Open body of a 7 kg indoor robot with four wheels; 5 a year. Origin: middle of its underside, x forward, mm.

- Lid: 400 x 300, corners cut 40 at 45°, underside at z 63, carried by the body. Lips inside x ±198, y ±148, down to z 49. M2.5 screws at z 55: (±200, ±81), (0, ±150).
- Wheel pockets: 108 long, 32 deep from y ±150, centred on x ±104. Their back walls, 2 thick from y ±116, have 12 wide tabs 70 apart. Their end walls, 2 thick, stand outside the 108 and reach y ±147.
- Drive blocks, M4 from below: x ±104 ±15, y ±83 and ±109. Each wheel pushes up with 192 N.
- Boards, M3: (-160 ±25, ±43), (±33, ±81 and ±127), (160 ±25, 35 and -75).
- Central duct, 101 square with corners of radius 12; M3 from below at (±32, ±56).
- Cable clips, M4: (81, -28), (-80, -28).
- At z 27: rear switch 19.2 x 13 at y 60; 12 mm sockets at rear y -60 and in the front left corner.

One sheet can be floor and walls, so I cut it by laser from 2 mm 5052 and fold it with a 2 mm inside radius. Eight walls follow the lid's outline. The four corner walls rise the full 63 mm and carry the lid. The others stop at 61 mm, under the bends of its lips. Front, rear and side walls stand 0.5 mm inside the lips, which leaves room for bend error and two coats.

The floor is notched for the wheel pockets, with slots 12.2 mm wide for their tabs, so the pockets locate themselves along x. The slots are open toward the wheel, so a clamp holds each pocket against their inner ends for welding. The duct's opening is 102 mm, 0.5 mm clear on each side. Holes for the drive blocks are 5 mm for M4, so that small errors of folding and welding don't stop a screw.

Boards, clips and lid screws get holes for clinched nuts and standoffs, since 2 mm of aluminium holds too little thread. The nuts and standoffs go in after powder coating, so their holes and the seats round them are masked: a coat of 0.08 mm would close a 4.2 mm hole to about 4.04 mm.

CAD program (CadQuery, mm):

```python
"""Tub. Floor with eight walls; its underside lies on z = 0."""

import math
import cadquery as cq

QUARTERS = [(1, -1), (-1, -1), (-1, 1), (1, 1)]  # front right, rear right, rear left, front left
CLEAR = {3: 3.4, 4: 4.5, 5: 5.5, 6: 6.6}  # clearance holes
CLINCH = {2.5: (4.2, 6.3, 1.5), 3: (4.2, 4.2, 0), 4: (5.4, 7.9, 2)}  # clinch nuts and standoffs: hole, body, height
SHEET = 2
BEND = 2  # inside radius
FOLD = SHEET + BEND
LENGTH, WIDTH, CORNER = 400, 300, 40
FLOOR_Z, DECK_Z = 30, 95
WALL = DECK_Z - FLOOR_Z - SHEET
WHEELBASE = 208
NOTCH_L, NOTCH_D = 108, 32
NOTCH_Y = WIDTH / 2 - NOTCH_D
LIP_PLAY = 0.5
LIP_SCREW_DOWN = 10
LIP_SCREW_Y = 81
TUB_X, TUB_Y = LENGTH / 2 - SHEET - LIP_PLAY, WIDTH / 2 - SHEET - LIP_PLAY
SEAM = 0.1  # gap in a welded corner
RELIEF = 1  # bend reliefs leave a small opening at each folded corner
WELL_TAB, WELL_TAB_PITCH = 12, 70
OPENING, OPENING_R = 97, 10
PANEL_Z, SWITCH_Y, CHARGE_Y = 57, 60, -60  # in the rear wall
USB_AT = (LENGTH / 2 - 16, WIDTH / 2 - CORNER + 16)
BUTTON_HOLE, SWITCH_CUT = 12.2, (19.4, 13)
LOOP_X = 68
FLOOR_CLIP_Y = -28
FRONT, REAR = 1, -1
BUNDLE = {FRONT: 10, REAR: 8}  # the P-clips close 0.8 under their three leads, which lie in circles of 10.8 and 8.8
P_CLIP_SCREW = 8
WELL_Y = NOTCH_Y - SHEET
FOOT_SCREWS = [(x, back) for x in (-15, 15) for back in (7, 33)]
FLOOR_HOLE = 5
SHIELD_WALL, SHIELD_PLAY = 2, 0.5
SHIELD = OPENING + 2 * SHIELD_WALL
SHIELD_SCREWS = (64, 112)
BOARD_EDGE = 5
POWER_BOARD, POWER_X = (60, 96), -160
DRIVER_BOARD, DRIVER_Y = (76, 56), 104
CONTROL_BOARD, CONTROL_X = (60, 120), 160
JACK_Y = 20
BOARDS = [((POWER_X, 0), POWER_BOARD), ((0, DRIVER_Y), DRIVER_BOARD),
          ((0, -DRIVER_Y), DRIVER_BOARD), ((CONTROL_X, -JACK_Y), CONTROL_BOARD)]


def board_holes(size):
    return [(i * (size[0] / 2 - BOARD_EDGE), j * (size[1] / 2 - BOARD_EDGE)) for i, j in QUARTERS]


STANDOFFS = [(at[0] + hole[0], at[1] + hole[1]) for at, size in BOARDS for hole in board_holes(size)]
BLOCK_SCREWS = [(i * WHEELBASE / 2 + x, j * (WELL_Y - back)) for i, j in QUARTERS for x, back in FOOT_SCREWS]
P_CLIP_SCREWS = [(end * (LOOP_X + BUNDLE[end] / 2 + P_CLIP_SCREW), FLOOR_CLIP_Y) for end in BUNDLE]
LIP_SCREWS = [((i * LENGTH / 2, j * LIP_SCREW_Y), (i, 0, 0)) for i, j in QUARTERS] + [((0, j * WIDTH / 2), (0, j, 0)) for j in (-1, 1)]


def flange(width, height, left=0, right=0):
    """A square bend and its leg: the sheet arrives along +x, lying on z = 0, and turns up. The leg may overhang the bend."""
    half = math.sqrt(0.5)
    bend = (
        cq.Workplane("XZ")
        .threePointArc((FOLD * half, FOLD - FOLD * half), (FOLD, FOLD))
        .lineTo(BEND, FOLD)
        .threePointArc((BEND * half, FOLD - BEND * half), (0, SHEET))
        .close()
        .extrude(width / 2, both=True)
    )
    leg = (
        cq.Workplane("XY")
        .box(SHEET, width + left + right, height - FOLD, centered=(True, True, False))
        .translate((FOLD - SHEET / 2, (left - right) / 2, FOLD))
    )
    return bend.union(leg)


x, y = TUB_X - FOLD, TUB_Y - FOLD
cut = x + y - (LENGTH / 2 + WIDTH / 2 - CORNER - FOLD * math.sqrt(2))
mitre = RELIEF + BEND * math.tan(math.pi / 8) - SEAM / 2

notches = (
    cq.Workplane("XY")
    .rarray(WHEELBASE, WIDTH, 2, 2)
    .rect(NOTCH_L, 2 * NOTCH_D)
    .extrude(SHEET)
    .edges("|Z")
    .fillet(BEND)
)
tab_slots = (
    cq.Workplane("XY")
    .pushPoints([(i * WHEELBASE / 2 + k * WELL_TAB_PITCH / 2, j * WIDTH / 2) for i, j in QUARTERS for k in (-1, 1)])
    .rect(WELL_TAB + 2 * SEAM, 2 * (NOTCH_D + SHEET + SEAM))
    .extrude(SHEET)
)
shield_opening = (
    cq.Workplane("XY")
    .rect(SHIELD + 2 * SHIELD_PLAY, SHIELD + 2 * SHIELD_PLAY)
    .extrude(SHEET)
    .edges("|Z")
    .fillet(OPENING_R + SHIELD_WALL)
)
tub = (
    cq.Workplane("XY")
    .box(2 * x, 2 * y, SHEET, centered=(True, True, False))
    .edges("|Z")
    .chamfer(cut)
    .cut(notches)
    .cut(tab_slots)
    .cut(shield_opening)
    .faces(">Z")
    .workplane(origin=(0, 0, 0))
    .rarray(*SHIELD_SCREWS, 2, 2)
    .hole(CLEAR[3])
    .pushPoints(BLOCK_SCREWS)
    .hole(FLOOR_HOLE)
    .pushPoints(STANDOFFS)
    .hole(CLINCH[3][0])
    .pushPoints(P_CLIP_SCREWS)
    .hole(CLINCH[4][0])
)

# front and rear walls end under the bends of the deck's lips
end_wall = flange(2 * (y - cut - RELIEF), WALL - BEND, mitre, mitre).translate((x, 0, 0))
for angle in (0, 180):
    tub = tub.union(end_wall.rotate((0, 0, 0), (0, 0, 1), angle))
side_wall = flange(WHEELBASE - NOTCH_L - 2 * (SHEET + SEAM), WALL - BEND).translate((y, 0, 0))
for angle in (90, 270):
    tub = tub.union(side_wall.rotate((0, 0, 0), (0, 0, 1), angle))

slant = cut * math.sqrt(2) - 2 * RELIEF
tip = (CORNER * math.sqrt(2) - slant) / 2
for i, j in QUARTERS:  # corner walls carry the deck
    corner_wall = flange(slant, WALL, *((tip, mitre) if i == j else (mitre, tip)))
    tub = tub.union(
        corner_wall
        .rotate((0, 0, 0), (0, 0, 1), math.degrees(math.atan2(j, i)))
        .translate((i * (x - cut / 2), j * (y - cut / 2), 0))
    )

for at, way in LIP_SCREWS:
    plane = cq.Plane(origin=(*at, DECK_Z - FLOOR_Z - LIP_SCREW_DOWN), xDir=(0, 0, 1), normal=way)
    tub = tub.cut(cq.Workplane(plane).circle(CLINCH[2.5][0] / 2).extrude(-3 * SHEET))

# USB socket
usb_plane = cq.Plane(origin=(*USB_AT, PANEL_Z - FLOOR_Z), xDir=(0, 0, 1), normal=(1, 1, 0))
tub = tub.cut(cq.Workplane(usb_plane).circle(BUTTON_HOLE / 2).extrude(1.5 * SHEET, both=True))

# charging socket and main switch
rear = cq.Workplane("YZ", origin=(-TUB_X, 0, 0))
tub = tub.cut(rear.center(CHARGE_Y, PANEL_Z - FLOOR_Z).circle(BUTTON_HOLE / 2).extrude(SHEET))
tub = tub.cut(
    cq.Workplane("YZ", origin=(-TUB_X, SWITCH_Y, PANEL_Z - FLOOR_Z)).rect(*SWITCH_CUT).extrude(SHEET)
)

result = tub
```
